- Holds a 2.7 kg desktop machine, with up to 1.6 kg of discs in it, 43 mm above the desk. Four a machine, 12,000 a year, all alike.
- Datum: where the leg's axis meets the machine's flat underside; x runs inward along the underside, z up.
- The axis leans outward by 16°, so the foot stands 12.3 mm outside the datum.
- Fixing: a 2.9 × 13 tapping screw comes down the leg's axis from inside; its head sits 3.8 above the underside. The 2.5 mm floor also has a slot 7.6 × 2.1, centred at x 20, to set the leg's direction.
- Foot: a rubber pad with a 5.6 × 5 stem and a shoulder 9.3 across. It adds 2.2 along the axis.
- Load: 21 N if the machine rocks on two legs, and 10 N at the foot when it is dragged, inward on the leading legs and outward on the trailing ones.

The 21 N acts 12.3 mm outside the screw, while the leg's top rim reaches 8.4 mm out. The screw therefore has to hold about 21 × (12.3 − 8.4) / 8.4 = 10 N, which one tapping screw in plastic does easily.

Dragging is the harder case, since 10 N at the foot tries to fold the leg under. A curved gusset, 1.8 mm thick at its foot and 2.7 at the top, runs 45 mm inward along the underside and takes that push as about 10 N on the floor. A small tab on it enters the slot and sets the direction. On the trailing legs the push is outward and the gusset gives no help: the leg tips about its top rim, and with 10.5 N of weight on the foot the screw has to hold (10 × 43 + 10.5 × 3.9) / 8.4 = 56 N. Its 9 mm of thread in ABS still does that easily.

The leg is an ABS cone, 16.5 mm at the top and 9.5 at the foot. It is hollow for 25 mm with 2 mm walls round a post for the screw, and below that the pad's hole keeps the wall under about 3.6 mm, which limits sink marks. Drawing it along its own axis keeps the screw hole and the pad's hole free of slides; the slanted top is the parting face.

The part in build123d (millimetres):

```python
"""Leg."""

from functools import cache
from math import atan, cos, degrees, radians, sin, tan
from build123d import *

THIN = 2.0
LEAST_DRAFT = 0.6
BOSS_D = 6.0
PILOT_D = 2.3
LEAD_IN = 0.4
SIDES = (1, -1)
LEG_SPLAY = 16
LEG_D = 16.5
FOOT_D = 9.5
LEG_L, LEG_HOLLOW, PAD_STEM = 42.5, 25, (5.7, 5)
WEB_REACH, WEB_DROP, WEB_T, WEB_R = 45, 33, 1.8, 65
KEY_X, KEY_L = 19, 6
SLIT_Y, SLIT_W, SLIT_L = 3, 1.2, 13


def slope(angle):
    return tan(radians(angle))


def polar(radius, angle, about=(0, 0)):
    return (about[0] + radius * cos(radians(angle)), about[1] + radius * sin(radians(angle)))


def block(x0, x1, y0, y1, z0, z1):
    (x0, x1), (y0, y1), (z0, z1) = sorted((x0, x1)), sorted((y0, y1)), sorted((z0, z1))
    return Solid.make_box(x1 - x0, y1 - y0, z1 - z0, Plane((x0, y0, z0)))


def post(at, root, tip, d, draft=LEAST_DRAFT, on=Plane.XY):
    """A round boss or core pin square to a plane: d across at its tip, growing toward its root."""
    place, length = Plane(on.from_local_coords((*at, tip)), on.x_dir, on.z_dir * (1 if root > tip else -1)), abs(root - tip)
    return Solid.make_cone(d / 2, d / 2 + length * slope(draft), length, place) if draft else Solid.make_cylinder(d / 2, length, place)


def pilot(at, mouth, end, on=Plane.XY):
    """A deep hole for a tapping screw, narrowing inward."""
    return post(at, mouth, end, PILOT_D + 0.1 - 2 * abs(end - mouth) * slope(LEAST_DRAFT),
                on=on).fuse(post(at, mouth, mouth + (LEAD_IN if end > mouth else -LEAD_IN), PILOT_D, 45, on))


def rib(x0, x1, y0, y1, root, tip, draft=LEAST_DRAFT):
    """An upright rib or pocket with these sizes at its tip, growing toward its root."""
    (x0, x1), (y0, y1), more = sorted((x0, x1)), sorted((y0, y1)), abs(root - tip) * slope(draft)
    return tapered([(x0, y0), (x1, y0), (x1, y1), (x0, y1)], tip,
                   [(x0 - more, y0 - more), (x1 + more, y0 - more), (x1 + more, y1 + more), (x0 - more, y1 + more)], root)


def tapered(first, z0, second, z1):
    """Flat faces between two polygons whose sides are parallel."""
    a, b = [(*p, z0) for p in first], [(*p, z1) for p in second]
    loops = [a, b, *([a[k - 1], a[k], b[k], b[k - 1]] for k in range(len(a)))]
    solid = Solid(Shell([Face(Wire.make_polygon(loop)) for loop in loops]))
    return solid if solid.volume > 0 else Solid(solid.wrapped.Complemented())


def outline(points, radius=0.0, both_sides=False):
    """A polygon with rounded corners; both_sides completes it about the x axis."""
    points = [*points, *((x, -y) for x, y in reversed(points) if y)] if both_sides else list(points)
    area = sum(a[0] * b[1] - a[1] * b[0] for a, b in zip(points, points[1:] + points[:1]))
    with BuildSketch() as sketch:
        Polygon(*(points if area > 0 else points[::-1]), align=None)
        if radius:
            fillet(sketch.vertices(), radius)
    return sketch.sketch


def across(sketch, y0, y1):
    """A side view (x, z), carried from y0 to y1."""
    with BuildPart() as part:
        with BuildSketch(Plane.XZ.offset(-max(y0, y1))):
            add(sketch)
        extrude(amount=abs(y1 - y0))
    return part.part


SPLAYED = Location((0, 0, 0), (0, LEG_SPLAY, 0))


def leg_cone(inset=0.0):
    return post((0, 0), 15, -LEG_L, FOOT_D - 2 * inset, degrees(atan((LEG_D - FOOT_D) / 2 / LEG_L)))


def leg_slits():
    return [rib(-LEG_D, -BOSS_D / 2 - 1, s * SLIT_Y - SLIT_W / 2, s * SLIT_Y + SLIT_W / 2, 5, -SLIT_L) for s in SIDES]


LEG_TOP = Plane(SPLAYED.inverse())


@cache
def make_leg():
    """Built along its own axis, with the gusset toward +x."""
    reach = polar(WEB_REACH, LEG_SPLAY)
    with BuildSketch() as web:
        with BuildLine():
            Polyline((reach[0], reach[1] - 0.8), (reach[0], reach[1] + 1), (0, reach[1] + 1), (0, -WEB_DROP), (FOOT_D / 2, -WEB_DROP))
            RadiusArc((FOOT_D / 2, -WEB_DROP), (reach[0], reach[1] - 0.8), WEB_R)
        make_face()
    with BuildPart() as leg:
        add([leg_cone(), across(web.sketch, -5, 5) & rib(0, 50, -WEB_T / 2, WEB_T / 2, 15, -WEB_DROP)])
        add(leg_cone(THIN) & block(-20, 20, -20, 20, -LEG_HOLLOW, 20), mode=Mode.SUBTRACT)
        add(leg_slits(), mode=Mode.SUBTRACT)
        add(post((0, 0), -LEG_HOLLOW - 1, 2, BOSS_D - 0.6))
        split(bisect_by=LEG_TOP, keep=Keep.BOTTOM)
        key = KEY_X * slope(LEG_SPLAY)
        add(across(outline([(KEY_X + u * KEY_L / 2, key + u * KEY_L / 2 * slope(LEG_SPLAY) + v) for u, v in ((-1, -1), (1, -1), (1, 2.2), (-1, 2.2))]),
                   -WEB_T / 2, WEB_T / 2))
        add([pilot((0, 0), 1, 1 - LEG_HOLLOW), post((0, 0), -LEG_L, -LEG_HOLLOW - THIN, PAD_STEM[0] - 0.8)], mode=Mode.SUBTRACT)
    return leg.part


result = make_leg()
```
